This is the rear half of the cover round a delivery robot's base; 2,000 a year, indoors. It must come off for a battery change, yet show no screws. Heights are from the floor, the rest from the upright axis.

- Bumper, top at 112: your foot shuts in its lip, at half-width 255, reach 254 behind, corner radius 30.
- Side shells: begin at 418; radius there 228.
- Collar over the front half of the lidar's slot: face from 396 to 417, radius 230; meets yours in the plane through the axis.
- Front cover: meets yours in the plane through the axis. Its tongues, 20 high, lie from 1.7 under the face: at 150 and 330, 15 long and down to 4.5, each screwed to the frame 7 behind the axis, for you to hide; at 240, 10 long and down to 3.5.
- Lidar: needs a clear slot between 372 and 396, to 45 behind the axis.
- Frame threads facing rearward: M4 at ±100, 190 behind, height 330, and 222 behind, height 144.
- Service hatch: 230 x 214, 3 thick, middle at 237, with 3.5 mm screws at 139 and 335.
- Switch flap: 86 x 42, 2.5 thick, middle at 392.

A curved cover with recesses, bosses and laps is a job for a mould, so it is ABS with a 3 mm wall.

It reaches from just above the bumper to 417 mm and so forms the rounded ends of the lidar's slot itself, with no extra joint there.

The hatch lies flush in a recess. The opening inside it is 176 x 182 mm, which leaves a ledge 27 mm wide at each side. The four screws to the frame sit in wells in that ledge, so the hatch hides them, and the skirt pulls straight back once they are out. Two bosses on the middle line take the hatch's own screws. The flap has a similar recess over a 74 x 30 mm opening, but the face round it is sunk by 1 mm, so the flap stands that much proud.

At each side seam four tongues, at 125, 195, 285 and 354 mm, slip behind the front cover, alternating with its own three, for which the wall has rebates. They keep the faces level with no screw through this cover, and the wall outside the rebates hides the screws in the front cover's tongues.

The part in CadQuery (millimetres):

```python
"""Rear skirt."""

import math
import cadquery as cq

WALL = 3
SEAM = 0.5
DRAFT = 1
LEAST_DRAFT = 0.6
FOOT = (112, 255, 273, 254, 30, 30, 27, 23)
SKIRT = (FOOT, (150, 246, 261, 247, 62, 66, 26, 22), (200, 237, 245, 238, 115, 125, 24, 22), (260, 233, 234, 233, 175, 190, 22, 22),
         (320, 231, 231, 231, 218, 226, 22, 22), (370, 230, 230, 230, 230, 230, 22, 22), (420, 230, 230, 230, 230, 230, 22, 22))
REAR_TURNS = (8, 16)  # the least, behind the widest line
WAIST_R = 230
SKIRT_Z, SLOT_Z, SLOT_TOP, COLLAR_TOP = 112.5, 372, 396, 417
SLOT_END_Y, SLOT_BEVEL = 45, (1.4, 5)
PANEL_T = 2.5
REAR_WELLS = [(x, y, z) for x in (-100, 100) for y, z in ((190, 330), (222, 144))]
WELL_D = 9.6
SEAM_SCREW_ZS, SEAM_SCREW_Y, FRONT_LAP_ZS, REAR_LAP_ZS = (150, 330), 7, (240,), (125, 195, 285, 354)
LAP_H, LAP_LIP, LAP_PLAY, LAP_L, LAP_DEEP, TONGUE_L, TONGUE_DEEP = 20, 1.6, 0.1, 10, 3.5, 15, 4.5
HATCH_W, HATCH_H, HATCH_Z, HATCH_R = 230, 214, 237, 14
HATCH_SCREWS = [(0, 226, 335), (0, 245, 139)]
FLAP_Z, FLAP_W, FLAP_H = 392, 86, 42
SCOOP_EDGE, SCOOP_DEEP = ((62, 355, 14), (80, 420)), 1
ANGLE_W = 24
SIDES = (-1, 1)
X, Y = cq.Vector(1, 0, 0), cq.Vector(0, 1, 0)
FAR = 400
BACK_Y = 120  # cuts through the rear wall start here
CLEAR = {4: 4.5}


def tan(degrees):
    return math.tan(math.radians(degrees))


def polar(r, degrees, about=(0, 0)):
    return about[0] + r * math.cos(math.radians(degrees)), about[1] + r * math.sin(math.radians(degrees))


def oblong(w, h, r, z):
    """A bar with rounded edges that runs back through the rear wall."""
    return cq.Workplane("XZ", origin=(0, BACK_Y, z)).rect(w, h).extrude(BACK_Y - FAR).edges("|Y").fillet(r)


def rod(at, d, length):
    """A round rod from at along y that widens on its way."""
    return cq.Solid.makeCone(d / 2, d / 2 + length * tan(DRAFT), length, cq.Vector(*at), Y)


def well(seat, t, length=40):
    """A screw well whose floor bears on seat, t under its visible face."""
    x, y, z = seat
    return rod((x, y + WALL - t, z), WELL_D + 1.6 * t, length)


def quarter(half, reach, r, front_turn, side_turn):
    """Start, middle and end of a corner arc that lies between a crowned front and a crowned side, then the middle of the side's arc."""
    (c1, s1), (c2, s2) = polar(1, front_turn), polar(1, side_turn)
    u, v, det = half - r * (c2 - s1), reach - r * (c1 - s2), s1 * s2 - (1 - c1) * (1 - c2)
    front_r, side_r = (u * s2 - v * (1 - c2)) / det, (v * s1 - u * (1 - c1)) / det
    start = (front_r * s1, reach - front_r * (1 - c1))
    return [start, polar(r, 45, (start[0] - r * s1, start[1] - r * c1)), *(polar(side_r, a, (half - side_r, 0)) for a in (side_turn, side_turn / 2))]


def section(row, inset=0):
    height, half, front, rear, front_r, rear_r, *turns = row
    ahead = quarter(half - inset, front - inset, front_r - inset, *turns)
    behind = quarter(half - inset, rear - inset, rear_r - inset, *map(max, turns, REAR_TURNS))
    right = [*behind, (half - inset, 0), *[(x, -y) for x, y in ahead[::-1]]]
    ring = [*right, (0, inset - front), *[(-x, y) for x, y in right[::-1]], (0, rear - inset), right[0]][::-1]
    points = [cq.Vector(x, y, height) for x, y in ring]
    return cq.Wire.assembleEdges([cq.Edge.makeThreePointArc(*points[k:k + 3]) for k in range(0, 20, 2)])


def hull(inset=0):
    """The smooth solid through the sections, inset under the visible face."""
    return cq.Solid.makeLoft([section(row, inset) for row in SKIRT])


VISIBLE = hull()


def on_hull(start, way):
    """Where a ray from inside meets the visible face."""
    ray = cq.Edge.makeLine(start, start + way * FAR)
    return max((v.Center() for v in ray.intersect(VISIBLE).Vertices()), key=way.dot)


def slot_bevel():
    deep, wide = SLOT_BEVEL
    profile = [(WAIST_R - 1.5 * deep, SLOT_Z + wide / 2), (WAIST_R + deep, SLOT_Z - 2 * wide), (WAIST_R + deep, SLOT_TOP + 2 * wide), (WAIST_R - 1.5 * deep, SLOT_TOP - wide / 2)]
    return cq.Workplane("XZ").polyline(profile).close().revolve(360, (0, 0, 0), (0, 1, 0))


def seam_plane(z):
    """On the right seam, with x out of the wall; near the top the wall counts as upright."""
    low, middle, high = (on_hull(cq.Vector(0, SEAM, z + rise), X).x for rise in (-LAP_H / 2, 0, LAP_H / 2))
    lean = round(math.degrees(math.atan2(low - high, LAP_H))) * (z < SEAM_SCREW_ZS[1])
    c, s = polar(1, lean)
    return cq.Plane(origin=(round(middle, 1), 0, z), xDir=(c, 0, s), normal=(-s, 0, c))


def lap(z, way, play=0):
    """A tongue on each side that points along way, its root running out in the wall; with play, the rebates for them."""
    length, deep = (TONGUE_L, TONGUE_DEEP) if z in SEAM_SCREW_ZS else (LAP_L, LAP_DEEP)
    face, tip, half = play - LAP_LIP - LAP_PLAY, length + 5 * play, LAP_H / 2 + 5 * play
    seam = seam_plane(z)
    seam_point = seam.toWorldCoords((WALL - 1 - deep, SEAM_SCREW_Y, 0))
    root = way * round(on_hull(seam_point, Y * -way).y)
    inner = [((y + ANGLE_W / 2 - SEAM_SCREW_Y) * tan(LEAST_DRAFT) + lead_in - deep, way * y) for y, lead_in in ((tip, 0.4), (tip - 2, 0), (root, 0))]
    back = [(-2 * deep, way * tip), (-2 * deep, 0)] if play else inner
    plan = [(face, 0), (face - tip * tan(DRAFT), way * tip), *back]
    side = [(way * y, s * (half - y * tan(2))) for s, y in ((-1, root), (-1, tip), (1, tip), (1, root))]
    tongue = (
        cq.Workplane("XY", origin=(0, 0, -LAP_H)).polyline(plan).close().extrude(2 * LAP_H)
        .intersect(cq.Workplane("YZ").polyline(side).close().extrude(-FAR))
    )
    return cq.Workplane(obj=tongue.val().moved(cq.Location(seam))).mirror("YZ", union=True)


def hatch(more=0):
    return oblong(HATCH_W + 2 * more, HATCH_H + 2 * more, HATCH_R + more, HATCH_Z)


def flap(more=0):
    return oblong(FLAP_W + 2 * more, FLAP_H + 2 * more, 8 + more, FLAP_Z)


def slot_ends():
    flare = (SLOT_END_Y + 5) * tan(DRAFT)
    return (
        cq.Workplane("YZ", origin=(-FAR, 0, 0))
        .polyline([(-5, SLOT_Z), (SLOT_END_Y, SLOT_Z + flare), (SLOT_END_Y, SLOT_TOP - flare), (-5, SLOT_TOP)])
        .close()
        .extrude(2 * FAR)
        .edges("|X and >Y")
        .fillet(9)
    )


def bevel_run_out(side, r=50):
    """Rounds the slot's bevel off behind the slot's end."""
    x = math.sqrt((WAIST_R - SLOT_BEVEL[0]) ** 2 - SLOT_END_Y ** 2) + SLOT_END_Y * tan(DRAFT)
    return rod((side * (x + r), -1, (SLOT_Z + SLOT_TOP) / 2), 2 * r, 2 * SLOT_END_Y)


def scoop():
    (low_x, low_z, r), (top_x, top_z) = SCOOP_EDGE
    return (
        cq.Workplane("XZ", origin=(0, BACK_Y, 0))
        .polyline([(-low_x, low_z), (low_x, low_z), (top_x, top_z), (-top_x, top_z)])
        .close()
        .extrude(BACK_Y - FAR)
        .edges("|Y and <Z")
        .fillet(r)
        .cut(hull(SCOOP_DEEP))
    )


def screw_holes(places, d):
    return cq.Workplane("XZ", origin=(0, BACK_Y, 0)).pushPoints([(x, z) for x, _, z in places]).circle(d / 2).extrude(-FAR)


def rear_skirt_form(t):
    form = (
        cq.Workplane(obj=hull(t))
        .cut(hatch(t + 0.8).cut(hull(WALL + 0.1 + t)))
        .cut(flap(t * 0.8 + 0.6).cut(hull(PANEL_T + 0.1 + t)))
    )
    for p in REAR_WELLS:
        form = form.cut(well(p, t))
    return form


inside = rear_skirt_form(WALL)
for x, y, z in HATCH_SCREWS:
    inside = inside.cut(rod((x, y - 12, z), 7, 20))

skirt = (
    rear_skirt_form(0)
    .intersect(
        cq.Workplane("XY", origin=(-FAR, SEAM / 2, SKIRT_Z))
        .box(2 * FAR, FAR - SEAM / 2, COLLAR_TOP - SKIRT_Z, centered=False)
    )
    .cut(inside)
    .cut(slot_ends())
)
for s in SIDES:
    skirt = skirt.cut(slot_bevel().intersect(bevel_run_out(s)))
for z in REAR_LAP_ZS:
    skirt = skirt.union(lap(z, -1))
for z in SEAM_SCREW_ZS + FRONT_LAP_ZS:
    skirt = skirt.cut(lap(z, 1, LAP_PLAY))

result = (
    skirt.cut(scoop())
    .cut(oblong(HATCH_W - 54, HATCH_H - 32, 10, HATCH_Z))
    .cut(flap(-6))
    .cut(screw_holes(REAR_WELLS, CLEAR[4]))
    .cut(screw_holes(HATCH_SCREWS, 2.8))
)
```
